A small quadcopter needs a belly and chin that close its body and hold its front camera. In mm from the floor under the rotor centre (x left, y rearward, z up):

- Chassis above: seam at z 6, half width 18.8 - 0.018y, front end y -27, rear end y 32.3, walls 1 thick.
- Canopy above the chin and cheeks: lower edge at z 11.7 at y -34, rising 0.13 per mm rearward and 0.18 per mm forward. Forward of y -40 it peaks at z 15.4 in the middle and falls 0.43 per mm to each side until it meets that line.
- Circuit board: underside z 5.2, holes at (±11.8, -24) and (±10.8, 27.8), under chassis bosses for 1.4 x 5 thread-forming screws with 2.7 heads.
- Front camera: lens axis through (0, -43.9, 9.7), 22° below level. Barrel 5.2 across; behind it an 8 square block, its front 4.3 behind the chin's face. The canopy presses it home.
- Downward camera: 4 mm barrel at (0, 0), ending at z 1.4.
- Power button: 7 mm, with an 8.8 mm flange inside, at (0, 11.5).
- Memory card, 11 wide, leaves at the rear between z 3.95 and 4.95.
- Clear the floor and the 5.4 arm bosses at (±19.9, -23.3), (±18.8, 29).
- 100,000 a year.

The belly lies at z 0.8, clear of the floor, with 1 mm walls in injection-moulded ABS. Four 5 mm posts rise to the board's underside. One screw through each post then clamps shell and board together to the chassis. The heads are sunk to z 4.2.

The chin stands square to the camera's axis. Its hole widens from 5.3 to 6.6 mm to keep out of the picture, and because it points forward it needs the mould's only side action. Two ribs, 1.2 mm thick at the root, flank the barrel and seat the block's front and underside, so the camera drops in from above and behind.

Four small ribs stand 0.1 mm inside the chassis walls and pilot the shell before the screws go in. The button's 7.4 mm hole traps its flange. At the tail a 12.4 mm slot passes the card, and an 8 mm notch admits a fingernail.

CAD program (CadQuery, mm):

```python
"""Lower shell."""

import cadquery as cq
from math import cos, radians, sin, tan

WALL = 1.0
DRAFT = 0.6  # ribs, degrees
PLAY = 0.1
CLEAR_D = 1.6
HEAD_ROOM_D = 3.1
BELLY_Z = 0.8
SPLIT_Z = 6.0  # lower shell to chassis, and the main board's top
DECK_UNDER = 9.3
BODY_FRONT, BODY_REAR = -27, 32.3
BODY_HALF, BODY_FLARE = 18.8, 0.018  # half width at y = 0, and its growth toward the nose
NOSE = (0, -45.9, 15.6)
FRONT_CORNER, REAR_CORNER = (20.2, -34, 12.1), (19.2, 32.6, 22.0)
RIM_FRONT_Z, RIM_REAR_Z, RIM_NOSE_RISE, BEAK_Z, BEAK_SLOPE = 11.7, 20.5, 0.18, 15.4, 0.43
CHIN, CHEEK_TOP, CHEEK_LOW = (6.4, -41.5, 3.7), (19.6, -33.8, 11.6), (19.1, -28, 1.2)
CHIN_TILT, CHIN_TOP_HALF, CHIN_TOP_Z = 22, 2.8, 14.3
LENS_Z = 9.7
LENS_D = 5.2
LENS_MOUTH_D = 6.6
CAMERA_W, CAMERA_FRONT, CAMERA_BACK = 8, 4.3, 7.3  # behind the chin's face
CRADLE_STEP_Z = 12
POST_D, POST_SEAT_Z, PILOT_RIB_YS = 5.0, 4.2, (-6, 23)
VENT_XS, VENT_YS, VENT_W, VENT_L = (5.5, 8, 10.5), (-13, 11), 1.2, 9
BUTTON_D = 7
CORNER = {1: (18.8, 29.0), -1: (19.9, -23.3)}
CORNER_D = 5.4
BOARD_T = 0.8
BOARD_Z = SPLIT_Z - BOARD_T
SHELL_SCREWS = [(-11.8, -24), (11.8, -24), (-10.8, 27.8), (10.8, 27.8)]
FLOW_AT = (0, 0)
FLOW_LENS_D = 4
SWITCH_AT = (0, 11.5)
CARD_AT, CARD_SLOT, NAIL_NOTCH = (0, 23), (12.4, 1.8), (8, 3.5)  # slot: width, and depth under the board; notch: width and length
SIDES = (1, -1)


def level(z):
    return cq.Workplane("XY", origin=(0, 0, z))


def oblong(x0, x1, y0, y1, z):
    return level(z).moveTo((x0 + x1) / 2, (y0 + y1) / 2).rect(abs(x1 - x0), abs(y1 - y0))


def both_sides(points):
    return points + [(-x, y) for x, y in reversed(points) if x]


def facet(a, b, c, inside):
    """The plane through three corners, facing away from a point inside."""
    a = cq.Vector(a)
    normal = (cq.Vector(b) - a).cross(cq.Vector(c) - a)
    return cq.Plane(a, normal=normal if normal.dot(a - cq.Vector(inside)) > 0 else normal * -1)


def faceted(planes, inset, rear):
    """The symmetric solid that lies inset behind all these planes."""
    solid = oblong(0, 30, -60, rear, -10).extrude(50)
    for plane in planes:
        solid = solid.cut(cq.Workplane(plane).workplane(offset=-inset).rect(300, 300).extrude(200))
    return solid.mirror("YZ", union=True)


def half_width(y):
    return BODY_HALF - BODY_FLARE * y


def rim_z(y):
    """Height of the canopy's lower edge along the body's side."""
    return RIM_FRONT_Z + (RIM_REAR_Z - RIM_FRONT_Z) * (y - FRONT_CORNER[1]) / (REAR_CORNER[1] - FRONT_CORNER[1])


def chin_y(z):
    return CHIN[1] - (z - CHIN[2]) * tan(radians(CHIN_TILT))


LENS = cq.Plane((0, chin_y(LENS_Z), LENS_Z), xDir=(1, 0, 0), normal=(0, -cos(radians(CHIN_TILT)), -sin(radians(CHIN_TILT))))
BELLY_SLOPE = facet(CHIN, (0, *CHIN[1:]), CHEEK_LOW, inside=(0, 0, SPLIT_Z))


def behind_lens(up, depth):
    """y and z of a point in the front camera's frame."""
    point = LENS.toWorldCoords((0, up, -depth))
    return point.y, point.z


def belly_form(inset=0):
    chin_top = (CHIN_TOP_HALF, chin_y(CHIN_TOP_Z), CHIN_TOP_Z)
    side = [(half_width(y), y, SPLIT_Z) for y in (BODY_FRONT, BODY_REAR)]
    corners = [(*side, cq.Vector(side[0]) - cq.Vector(0.15, 0, 5)), (chin_top, CHIN, CHEEK_TOP), (CHIN, CHEEK_TOP, CHEEK_LOW)]
    planes = [facet(*c, inside=(0, 0, SPLIT_Z)) for c in corners]
    planes += [LENS, BELLY_SLOPE, cq.Plane((0, 0, BELLY_Z), normal=(0, 0, -1)), cq.Plane((0, BODY_REAR, SPLIT_Z), normal=(0, 1, -0.03))]
    relief = CORNER_D + 0.6 + 2 * inset
    # room for the arms' corner bosses
    bosses = (
        level(0)
        .pushPoints([(side * CORNER[-1][0], CORNER[-1][1]) for side in SIDES])
        .circle(relief / 2)
        .extrude(DECK_UNDER, taper=1)
    )
    slots = (
        level(0)
        .pushPoints([(side * CORNER[1][0], CORNER[1][1] + 3) for side in SIDES])
        .slot2D(6 + relief, relief, 90)
        .extrude(DECK_UNDER, taper=1)
    )
    return faceted(planes, inset, BODY_REAR + 5).cut(bosses).cut(slots)


def over_rim():
    """All that lies above the seam between the canopy and the black body."""
    corner = FRONT_CORNER[1]
    room = (
        cq.Workplane("YZ")
        .polyline([(60, rim_z(60)), (corner, RIM_FRONT_Z), (-70, RIM_FRONT_Z + (corner + 70) * RIM_NOSE_RISE), (-70, 60), (60, 60)])
        .close()
        .extrude(50, both=True)
    )
    beak = (
        cq.Workplane("XZ", origin=(0, -40, 0))
        .polyline(both_sides([(0, BEAK_Z), (10, BEAK_Z - 10 * BEAK_SLOPE)]))
        .close()
        .extrude(20)
    )
    return room.cut(beak)


def lens_hole():
    return cq.Workplane(obj=cq.Solid.makeCone(LENS_D / 2 + 0.05, LENS_MOUTH_D / 2, WALL, LENS.toWorldCoords((0, 0, -WALL)), LENS.zDir))


def at_screws(solid):
    return level(BELLY_Z).pushPoints(SHELL_SCREWS).eachpoint(lambda loc: solid.moved(loc), True)


chassis_front = BODY_FRONT - PLAY
chassis_room = (
    cq.Workplane("YZ")
    .polyline([(chassis_front, SPLIT_Z), (40, SPLIT_Z), (40, SPLIT_Z + 30), (chassis_front - 30 * tan(radians(1)), SPLIT_Z + 30)])
    .close()
    .extrude(30, both=True)
)
shell = belly_form().cut(belly_form(WALL)).cut(over_rim()).cut(chassis_room)

# Front camera: its opening, and a cradle of two ribs that flank the barrel and seat the block's front and underside
seat = (
    cq.Workplane(LENS)
    .workplane(offset=-CAMERA_FRONT)
    .polyline([(-6, -CAMERA_W / 2), (6, -CAMERA_W / 2), (6, 10), (-6, 10)])
    .close()
    .extrude(-8)
)
seat_top = behind_lens(CAMERA_W / 2 - 0.5, CAMERA_FRONT)
step_y = seat_top[0] - 1.3
shoulder = (
    cq.Workplane("YZ")
    .polyline([(NOSE[1] - 1, CRADLE_STEP_Z), (step_y, CRADLE_STEP_Z), (step_y + 4 * tan(radians(3)), CRADLE_STEP_Z + 4), (NOSE[1] - 1, CRADLE_STEP_Z + 4)])
    .close()
    .extrude(6, both=True)
)
mid_wall = belly_form(WALL / 2)
for side in SIDES:
    rib = oblong(
        side * LENS_D / 2, side * (LENS_D / 2 + 1.25), NOSE[1], behind_lens(-CAMERA_W / 2, CAMERA_BACK - 0.4)[0], 0
    ).extrude(seat_top[1], taper=DRAFT)
    shell = shell.union(rib.intersect(mid_wall).cut(seat).cut(shoulder))
shell = shell.cut(lens_hole())

# Screw posts, which also carry the board's corners
shell = (
    shell.union(at_screws(cq.Solid.makeCone(POST_D / 2 + 0.1, POST_D / 2, BOARD_Z - BELLY_Z)))
    .cut(at_screws(cq.Solid.makeCone(HEAD_ROOM_D / 2 + 0.1, HEAD_ROOM_D / 2, POST_SEAT_Z - BELLY_Z)))
    .cut(at_screws(cq.Solid.makeCylinder(CLEAR_D / 2, BOARD_Z)))
)

# Ribs that pilot it in the chassis
for side in SIDES:
    for y in PILOT_RIB_YS:
        inner = half_width(y) - WALL
        rib = oblong(side * (inner - 1.6), side * (inner + 0.4), y - 0.55, y + 0.55, BELLY_Z + WALL).extrude(
            SPLIT_Z - BELLY_Z + 0.3, taper=DRAFT
        )
        chassis_wall = (
            cq.Workplane("XZ", origin=(0, y + 1, 0))
            .polyline([
                (side * (inner - PLAY), SPLIT_Z),
                (side * (inner + 1), SPLIT_Z),
                (side * (inner + 1), SPLIT_Z + 2),
                (side * (inner - PLAY - 2 * tan(radians(5))), SPLIT_Z + 2),
            ])
            .close()
            .extrude(2)
        )
        shell = shell.union(rib.cut(chassis_wall))

# Flow camera window, button hole, vents and card slot
shell = shell.cut(level(BELLY_Z).pushPoints([FLOW_AT]).circle(FLOW_LENS_D / 2 + 0.5).extrude(WALL))
shell = shell.cut(level(BELLY_Z).pushPoints([SWITCH_AT]).circle(BUTTON_D / 2 + 0.2).extrude(WALL))
shell = shell.cut(
    level(BELLY_Z)
    .pushPoints([(side * x, y) for side in SIDES for x in VENT_XS for y in VENT_YS])
    .slot2D(VENT_L, VENT_W, 90)
    .extrude(WALL)
)
shell = shell.cut(  # for a microSD card, 11 x 1
    cq.Workplane("XY", origin=(CARD_AT[0], BODY_REAR, BOARD_Z - CARD_SLOT[1])).box(CARD_SLOT[0], 3, 4, centered=(True, True, False))
)
half, front = NAIL_NOTCH[0] / 2, BODY_REAR - NAIL_NOTCH[1]  # a fingernail draws the card out by its ridge
shell = shell.cut(
    level(0)
    .polyline(both_sides([(half - 1.5, front), (half, front + 1.5), (half, BODY_REAR + 1)]))
    .close()
    .extrude(SPLIT_Z, taper=3)
)

result = shell
```
